We need the fixed support for a microscope's focusing guide, 400 a year. Heights are from the bench; y runs rearward from the optical axis, x across it.

The body offers a flat top at 214 mm, from x = -45 to 45 and from a wall at y = -83 back to y = -46, with an opening from x = -30 to 30 and y = -82 to -44. Beside it are 4 mm dowels at x = ±36, y = -72 and M4 threads at x = ±36, y = -62. The stage's underside is at 238 mm.

The guide's ball block is 27 mm wide and 34.7 mm long, centred at 178 mm. Its mounting face looks forward at y = -70, with M3 threads 3.5 mm deep at x = ±10, heights 170.5 and 185.5. A rack passes at x = -26 to -16, its front at y = -68; its screw heads pass at x = -18.3, reaching forward to y = -71.

The moving carriage, top at 205 mm, x = ±26, y = -58 to -48, must be stopped after rising 9 mm, with up to 83 N. It carries 10 N on the optical axis.

The ball block hangs inside an opening, while the only firm footing is the body's top around it. That gives a T: a bar 88 mm wide that rests 14 mm on each side of the opening, and a leg reaching down to the block. It is milled from 6061 and anodised.

Two reamed holes slip over the dowels, and the block sits in a pocket 27.03 mm wide and 1.5 mm deep. The guide therefore finds its place without adjustment. The pocket's 7 mm corner radii begin at 197 mm, above the block's top at 195.4, so they don't touch it.

The leg is 30 mm wide, which leaves lips of 1.5 mm beside the block and 3.3 mm to the rack's screw heads. The rack itself passes closer, 1.1 mm from the leg's rear corner. In front of the block it is 10 mm thick: 5 mm of counterbore and 5 mm under the heads, so M3 x 8 screws enter the 3.5 mm threads by 3 mm.

The bar's underside stays flat at 214 mm and is itself the upper stop.

CAD program (CadQuery, mm):

```python
"""Guide bracket."""

import cadquery as cq

CLEAR = {2.5: 2.9, 3: 3.4, 4: 4.5, 6: 6.6}  # screw clearance holes
SINK = {3: 6, 4: 8}  # counterbores for cap screws
EASY = 0.03


def pairs(*places):
    return [(side * x, *rest) for x, *rest in places for side in (-1, 1)]


TOWER = 214
DOWEL_D = 4
CARRIAGE_HALF = 15
CARRIAGE_FRONT = -58
RAIL_GROOVE = 1
BLOCK_W = 27
BLOCK_GROOVE = 1.5
BRACKET_DOWELS = pairs((36, -72))
BLOCK_Z = 178
GUIDE_H = 13
BLOCK_HOLES = pairs((10, BLOCK_Z - 7.5), (10, BLOCK_Z + 7.5))
BRACKET_FRONT, BRACKET_REAR, BRACKET_HALF, BRACKET_H, BRACKET_LEG, BRACKET_HOLES = -80, -48, 44, 18, 50, pairs((36, -62))
BLOCK_SINK, BRACKET_SINK, BLOCK_SEAT, BLOCK_POCKET = 5, 6, CARRIAGE_FRONT + RAIL_GROOVE - GUIDE_H, (BLOCK_W + EASY, 80, 7)

DEPTH = BRACKET_REAR - BRACKET_FRONT

# T-shaped body: head and leg
leg = cq.Workplane("XY", origin=(0, BRACKET_FRONT, TOWER - BRACKET_LEG)).box(
    2 * CARRIAGE_HALF, DEPTH, BRACKET_LEG, centered=(True, False, False)
)
bracket = (
    cq.Workplane("XY", origin=(0, BRACKET_FRONT, TOWER))
    .box(2 * BRACKET_HALF, DEPTH, BRACKET_H, centered=(True, False, False))
    .union(leg)
)
inner_corners = cq.selectors.BoxSelector(
    (-CARRIAGE_HALF - 1, BRACKET_FRONT, TOWER - 1),
    (CARRIAGE_HALF + 1, BRACKET_REAR, TOWER + 1),
)
bracket = bracket.edges("|Y").edges(inner_corners).fillet(6.5)
bracket = bracket.edges("|Y and <Z").fillet(3)
bracket = bracket.edges("|Y and >Z").fillet(2)

# room behind the leg
bracket = bracket.cut(
    cq.Workplane("XY", origin=(0, BLOCK_SEAT + BLOCK_GROOVE, TOWER - BRACKET_LEG)).box(
        2 * BRACKET_HALF, 40, BRACKET_LEG, centered=(True, False, False)
    )
)

# groove for the guide block
pocket_w, pocket_h, pocket_r = BLOCK_POCKET
bracket = bracket.cut(
    cq.Workplane("XY", origin=(0, BLOCK_SEAT, TOWER - BRACKET_LEG))
    .box(pocket_w, BLOCK_GROOVE, pocket_h, centered=(True, False, True))
    .edges("|Y")
    .fillet(pocket_r)
)

# dowel and screw holes
top = cq.Workplane("XY", origin=(0, 0, TOWER + BRACKET_H))
front = cq.Workplane("XZ", origin=(0, BRACKET_FRONT, 0))
bracket = bracket.copyWorkplane(top).pushPoints(BRACKET_DOWELS).hole(DOWEL_D + EASY)
bracket = bracket.copyWorkplane(front).pushPoints(BLOCK_HOLES).cboreHole(CLEAR[3], SINK[3], BLOCK_SINK, 10)
bracket = bracket.copyWorkplane(top).pushPoints(BRACKET_HOLES).cboreHole(CLEAR[4], SINK[4], BRACKET_SINK, BRACKET_H)

result = bracket
```
